At each end of its swing, a rock breaker's boom bracket meets a rubber buffer, and this part carries that buffer on the pedestal's front wall. Take the swing axis and the plinth's top as datum. The wall's face is 215 mm behind the axis, and the buffer must seat 139.8 mm behind it, 285 mm up and 245 mm to the side. The buffer is 75 mm across, with an M12 stud 37 mm long. A window in the wall begins at 365 mm up, and hinge plates reach 135 mm to the side. If the swing drive leans on the buffer at relief pressure, it pushes straight back with up to 35 kN. It stands in the open, under falling ore; 80 are needed a year.

The load is a straight push into the wall, so a solid block does the job, welded on all round. I make it of S355, 80 mm thick, so that the 75 mm buffer has a full seat. That is too thick for the shop's torch, so it is milled from plate.

The block stands 75.2 mm out from the wall. Its root runs from 230 to 342 mm up, with its middle at 286 mm, practically on the buffer's axis. The push therefore doesn't bend the weld: 35 kN on 80 × 112 mm is 4 MPa. The top stays 23 mm under the window, clear of its corner.

The front face reaches down to a 25 mm round at the lower corner, and the underside slopes back up to the wall. The M12 thread is 41 mm deep, 4 mm more than the stud, so the buffer pulls down on its face before the stud bottoms.

The part in FreeCAD (millimetres):

```python
"""Swing stop. x runs forward from the swing axis, y up from the plinth's top, and z across the block from one of its sides."""

import math
import FreeCAD as App
import Part
from FreeCAD import Vector

BOX_FRONT = -215
STOP_T = 80
STOP_FRONT = -139.8
STOP_Z = (190, 342)
BUFFER_Z = 285
BUFFER_STUD = (12, 37)
COARSE = {6: 1, 8: 1.25, 10: 1.5, 12: 1.75, 16: 2, 20: 2.5, 24: 3, 30: 3.5}


def polar(origin, length, angle):
    return (origin[0] + length * math.cos(math.radians(angle)), origin[1] + length * math.sin(math.radians(angle)))


def heading(a, b):
    return math.degrees(math.atan2(b[1] - a[1], b[0] - a[0]))


def tangent(a, b):
    """The straight from circle a to circle b, each (x, y, r) and left of it; a negative r lies on the right."""
    turn = heading(a, b) - math.degrees(math.asin((b[2] - a[2]) / math.dist(a[:2], b[:2])))
    return polar(a, a[2], turn - 90), polar(b, b[2], turn - 90)


def tapped(at, along, thread, threaded):
    """A tapped hole, with the drill's point at its end."""
    pitch = COARSE[thread]
    d = round(thread - pitch, 1)
    depth = threaded + 3 * pitch
    return [
        Part.makeCylinder(thread / 2, threaded, at, along),
        Part.makeCylinder(d / 2, depth, at, along),
        Part.makeCone(d / 2, 0, 0.3 * d, at + along * depth, along),
    ]


STOP_HOLES = tapped(Vector(STOP_FRONT, BUFFER_Z, STOP_T / 2), Vector(-1, 0, 0), BUFFER_STUD[0], BUFFER_STUD[1] + 4)

low, high = STOP_Z
nose = (STOP_FRONT - 25, low + 25, 25)
start, end = tangent((BOX_FRONT, low + 40, 0), nose)
middle = polar(nose, nose[2], heading(nose, end) / 2)

back = Vector(*start, 0)
round_start = Vector(*end, 0)
round_end = Vector(STOP_FRONT, low + 25, 0)
top_front = Vector(STOP_FRONT, high, 0)
top_back = Vector(BOX_FRONT, high, 0)

outline = Part.Wire([
    Part.LineSegment(back, round_start).toShape(),
    Part.Arc(round_start, Vector(*middle, 0), round_end).toShape(),
    Part.LineSegment(round_end, top_front).toShape(),
    Part.LineSegment(top_front, top_back).toShape(),
    Part.LineSegment(top_back, back).toShape(),
])
stop = Part.Face(outline).extrude(Vector(0, 0, STOP_T))
for hole in STOP_HOLES:
    stop = stop.cut(hole)

result = stop.removeSplitter()
Part.show(result)
```
